A coolant nozzle on a tool holder swivels on a 7 mm ball, and this piece holds the ball in its socket so that the nozzle keeps its aim against 80 bar, which pushes the ball out with up to 310 N. With the ball's centre as zero and outward as plus, the housing has a 9 mm bore from 0.5 mm to its face at 8 mm, and an M4 screw with a cone point comes in square to that bore with its axis at 4.0 mm; the ball's neck is 4 mm thick out to 10.7 mm, then 5 mm, and a 7 mm tube starts at 11.5 mm. The nozzle must tilt 7 degrees each way, tightening must not twist it, and the yearly need is 300 pieces.

A threaded ring would drag the ball round as it tightens, so this one slides in and is drawn home by the side screw. Its dimple sits at 4.4 mm, 0.4 mm further out than the screw. The cone point therefore wedges the retainer inward, without turning it.

Inside, a 60 degree seat touches the ball on a 6.1 mm circle. The bore is 5.5 mm past the seat and flares to 7.9 mm at the mouth, which lets the neck lean 7 degrees.

The shank is 8.96 mm for the 9 mm bore. The 10.5 mm head, with two flats 9.5 mm apart, starts 0.3 mm outside the housing's face, so the ball is gripped before the head can touch. It ends at 10.8 mm, just clear of the leaning tube.

It is turned complete from free-cutting steel bar, then cross-drilled and countersunk for the dimple, and blackened.

The model, in CadQuery:

```python
"""Nozzle retainer."""

import cadquery as cq

POINT = 0.18
STEM_PLAY = 0.04
RETAINER_D, RETAINER_FLATS, RETAINER_HEAD = 10.5, 9.5, (8.3, 10.8)
RETAINER_SOCKET = (9, 7.5)
RETAINER_BORE = [(6.7, 1.2), (5.5, 2.24), (5.5, 5.5), (7.9, RETAINER_HEAD[1])]  # 60 degree seat
DIMPLE_D = 4.4
DIMPLE_AT = 4.4
RETAINER_SHANK = RETAINER_SOCKET[0] - STEM_PLAY
DIMPLE_HOLE_D, DIMPLE_DEPTH = 1.5, 2.5

(low, top), tip = RETAINER_HEAD, RETAINER_BORE[0][1]
outline = [*RETAINER_BORE, (RETAINER_D, top), (RETAINER_D, low), (RETAINER_SHANK, low), (RETAINER_SHANK, tip)]

dimple = (
    cq.Workplane("XY", origin=(-RETAINER_SHANK / 2, 0, DIMPLE_AT))
    .polyline([
        (-DIMPLE_HOLE_D, 0),
        (-DIMPLE_HOLE_D, DIMPLE_D / 2),
        (0, DIMPLE_D / 2),
        ((DIMPLE_D - DIMPLE_HOLE_D) / 2, DIMPLE_HOLE_D / 2),
        (DIMPLE_DEPTH, DIMPLE_HOLE_D / 2),
        (DIMPLE_DEPTH + POINT * DIMPLE_HOLE_D, 0),
    ])
    .close()
    .revolve(360, (0, 0, 0), (1, 0, 0))
)

retainer = (
    cq.Workplane("XZ")
    .polyline([(d / 2, z) for d, z in outline])
    .close()
    .revolve(360, (0, 0, 0), (0, 1, 0))
    .intersect(cq.Workplane("XY").box(RETAINER_D + 1, RETAINER_FLATS, 2 * top))
    .cut(dimple)
)

result = retainer
```
